Top platform of a quadcopter, under its battery. Datum: craft axis, x right as seen from the front, y rearward, z up.

- Rests on four posts with M3 threads at (±23.5, ±52).
- Battery, 35 mm wide and 74 long, nose at y = -57.8; it leaves rearward. A 12 mm strap passes round battery and platform, centred at y = -5.5, and must not creep.
- A battery cover, 55 mm wide, stands from y = -60 to -12, with screws at (±23.5, -52) and (±23.5, -17).
- Leads up to 4 mm thick pass down behind the battery at x = 22 to 23, y = 23 to 28, and thinner ones beside it at x = -23 to -25, y = 4 to 14.
- A radio below needs a hole for its 6.35 mm socket at (24, 38).
- Screw heads of 5.7 mm below, at (±31.1, ±31.1), must lift out upward.
- Load: 0.2 kg at 5 g, 10 N.
- One a year, light.

Posts, leads and screw heads leave a plate that is wide at both ends and narrow between. It is 1.5 mm aluminium 6061-T6, laser-cut and anodised.

The front is 56 mm wide, which leaves 0.25 mm beside the screw heads below. From y = -12 to 32 the waist is 35 mm, as wide as the battery, so the leads drop straight past it. The strap lies in a 13 mm notch between the front shoulder and a 4 mm horn on each side; it can creep neither way.

Two windows save mass. Beside the rear one, two strips of 7 mm remain. With all 10 N at the middle of the 104 mm span, the moment is 260 N mm and the stress 260 / (14 x 1.5² / 6) = 50 MPa, which the alloy bears easily.

The radio's socket has a 6.6 mm hole at the rear, on the +x side.

The model, in CadQuery:

```python
"""Deck. The battery's leads pass outside its waist at +x, thinner ones at -x."""

import cadquery as cq

ARM_HOLE = 3.2
PLATE_T = 1.5
PLATE_NOSE = 45
DECK_WINDOWS = [(0, -33.5, 40, 31, 9), (0, 20, 21, 40, 6)]
POST_X = 23.5
POST_Y = 52
POST_EAR = 4.5
HOUSING_Y = (-60, -12)
HOUSING_SCREW_Y = -17
BATTERY = (35, 74, 28)
STRAP_W = 12
STRAP_PLAY = 0.5
HORN_W, HORN_L = 4, 4  # the strap lies in a notch between the deck's shoulder and this horn
WHIP_AT = (24, 38)
STRAP_Y = HOUSING_Y[1] + STRAP_PLAY + STRAP_W / 2


def profile(points):
    """A closed outline as a plate; a third number rounds that corner."""
    plate = cq.Workplane("XY").polyline([p[:2] for p in points]).close().extrude(PLATE_T)
    for x, y, radius in (p for p in points if len(p) > 2):
        corner = cq.selectors.NearestToPointSelector((x, y, PLATE_T / 2))
        plate = plate.edges("|Z").edges(corner).fillet(radius)
    return plate


def windows(rows):
    """Rounded openings, each (x, y, width, length, corner)."""
    openings = cq.Workplane("XY")
    for x, y, width, length, corner in rows:
        openings = openings.add(
            cq.Workplane("XY").center(x, y).rect(width, length).extrude(PLATE_T).edges("|Z").fillet(corner)
        )
    return openings.combine()


def both_sides(half):
    """The right half of an outline, and its mirror image."""
    return half + [(-x, *rest) for x, *rest in reversed(half)]


x, y, waist, horn = POST_X + POST_EAR, POST_Y + POST_EAR, BATTERY[0] / 2, STRAP_Y + STRAP_W / 2 + STRAP_PLAY
notch = [
    (x, HOUSING_Y[1], 3),
    (waist, HOUSING_Y[1], 0.5),
    (waist, horn, 0.5),
    (waist + HORN_W, horn, 1.5),
    (waist + HORN_W, horn + HORN_L, 1.5),
    (waist, horn + HORN_L, 2),
]
outline = both_sides([
    (x, HOUSING_Y[0], 4),
    *notch,
    (waist, WHIP_AT[1] - 6, 3),
    (x + 1.5, WHIP_AT[1] - 6, 4),
    (x, y, 4),
    (x - 9, y, 4),
    (14, PLATE_NOSE, 5),
])

deck = (
    profile(outline)
    .faces(">Z").workplane(origin=(0, 0, 0))
    .rarray(2 * POST_X, 2 * POST_Y, 2, 2)
    .hole(ARM_HOLE)
    .faces(">Z").workplane(origin=(0, 0, 0))
    .pushPoints([(s * POST_X, HOUSING_SCREW_Y) for s in (-1, 1)])
    .hole(ARM_HOLE)
    .faces(">Z").workplane(origin=(0, 0, 0))
    .pushPoints([WHIP_AT])
    .hole(2 * 3.3)
    .cut(windows(DECK_WINDOWS))
)

result = deck
```
